Core and coils of an oil transformer, 1300 kg together, stand in the tank on two cross feet. Design the foot.

Heights are from the tank floor, lengths from the foot's middle.

- Pins on the floor, 24 across, stand at ±145. They are straight up to 20, then taper to a 4 mm tip at 36. As the core is lowered blind, they must catch the foot from 10 aside.
- Round each pin lies a rubber cushion, 62 across, pressed to 8 high.
- The core's flat underside is at 29, from -51 to 107. An insulating pad of at least 4 goes under it.
- Clamp flanges with 13.5 holes at ±193 have their undersides at 49. Tubes fill the height below them, and M12 bolts come from above.

Each foot carries 6.4 kN. On the lorry each pin takes about 1.6 kN sideways. Hot oil; 1000 a year.

The foot is a beam on two cushions, 290 apart, with the core between them. 6.4 kN spread over 158 gives about 320 N m. An 80 x 16 section has 3413 mm³, so it sees about 95 MPa, well under the 235 at which S235 yields. At 12 thick it would be about 170. With 16 the top lies at 24, which leaves 5 for the pad.

Flat bar needs only sawing, drilling and tapping, and then paint. The 80 width covers the 62 cushions. The length is 436, which leaves 25 beyond each bolt.

The holes for the pins are 25. That is 0.5 of play on each side, and a 4 mm tip can enter from 10 aside. The straight part of the pin fills 12 of the hole's depth, so a side load bears on 24 x 12 mm.

The M12 holes are tapped right through the bar. A nut underneath would be 10.8 high, and only 8 is free above the floor.

CAD program (FreeCAD, mm):

```python
"""Core foot. Its underside is on z = 0, which is 8 above the tank floor; its length runs along y."""

import FreeCAD as App
import Part
from FreeCAD import Vector

PACKETS = [(140, 79), (130, 93), (120, 102), (100, 114), (80, 122), (50, 130)]  # strip width, half the stack; 314 cm2 net
CORE_Y = PACKETS[-1][1]
CLAMP_W = 50
PACKING_T = 10
SPACER_T = 33
FOOT_W = 80
FOOT_T = 16
LOCATOR_HOLE = 25
LOCATOR_PITCH = 290
WEB_YS = (-CORE_Y - 2 * SPACER_T, CORE_Y + PACKING_T)  # backs of the front and rear clamps
ROD_YS = (WEB_YS[0] - CLAMP_W / 2, WEB_YS[1] + CLAMP_W / 2)
SIDES = (-1, 1)


def flat(length, width, thickness, holes=()):
    """A bar or board on z = 0, with holes (x, y, d)."""
    part = Part.makeBox(length, width, thickness, Vector(-length / 2, -width / 2, 0))
    for x, y, d in holes:
        part = part.cut(Part.makeCylinder(d / 2, thickness, Vector(x, y, 0)))
    return part


span = ROD_YS[1] - ROD_YS[0]

result = flat(FOOT_W, span + CLAMP_W, FOOT_T, [(0, s * pitch / 2, d) for pitch, d in ((span, 12), (LOCATOR_PITCH, LOCATOR_HOLE)) for s in SIDES])
Part.show(result)
```
